The front panel of a rack unit is fixed to its case only along the lower edge, so this bracket ties it to the side of the case higher up and keeps it from tilting when someone pulls the unit out by its front. Measured from the corner between the panel's back and the case's side, an M4 screw or stud comes through the panel 10 outboard, with a head or nut up to 8.1 across, and an M3 thread lies in the case's side 20 back at the same height; a fixed rack strip begins 18 outboard. Three units have one bracket on the left and one on the right, which makes 240 a year, all in dry indoor air.

Two faces at right angles have to be tied with one screw in each, so the bracket is an angle, laser cut from 2 galvanised sheet and bent once. The zinc is enough for dry indoor air, and saves painting 240 small parts a year.

The lip on the panel is 16 high, which leaves 2 to the rack strip when the unit slides out. With a 2 inside radius its flat begins 4 from the case, and the M4 head or nut, centred at 10, begins at about 6, so it sits flat. The leg along the case is 30 long and leaves 8 of sheet behind its hole.

Both holes lie on the middle of the 30 width, so the same piece serves left and right. They are 4.8 for M4 and 3.6 for M3, which gives 0.4 and 0.3 of play each way for the folded case.

CAD program (OpenSCAD, mm):

```openscad
// Case ear. Ties a fascia to the side of its cover.
// The origin lies on the case's side, 15 behind the panel's back and in the middle of the width; y points to the rear and z outboard.

$fn = 96;
eps = 0.01;

CASE_W = 410;
HANDLE_U = 215;
EAR = 30;
EAR_T = 2;
EAR_LIP = 16;
EAR_SCREW = 20;

function arc(centre, r, from, to, steps = $fn / 4) =
    [for (i = [0 : steps])
        let (a = from + (to - from) * i / steps)
        centre + r * [cos(a), sin(a)]];

// Hole up along z from the origin, open at both ends.
module drill(d, depth) {
    translate([0, 0, -eps])
        cylinder(d = d, h = depth + 2 * eps);
}

// Sheet on z = 0 with a lip bent up at -y; the inside radius is one thickness.
module pan(wide, deep, t, lip) {
    bend = [deep / 2 - 2 * t, 2 * t];
    rotate([90, 0, -90])
        linear_extrude(height = wide, center = true)
            polygon(concat(
                [[-deep / 2, 0]],
                arc(bend, 2 * t, -90, 0),
                [[deep / 2, lip], [deep / 2 - t, lip]],
                arc(bend, t, 0, -90),
                [[-deep / 2, t]]
            ));
}

module ear() {
    difference() {
        pan(EAR, EAR, EAR_T, EAR_LIP);
        translate([0, EAR_SCREW - EAR / 2, 0])
            drill(3.6, EAR_T);
        translate([0, -EAR / 2, HANDLE_U - CASE_W / 2])
            rotate([-90, 0, 0])
                drill(4.8, EAR_T);
    }
}

ear();
```
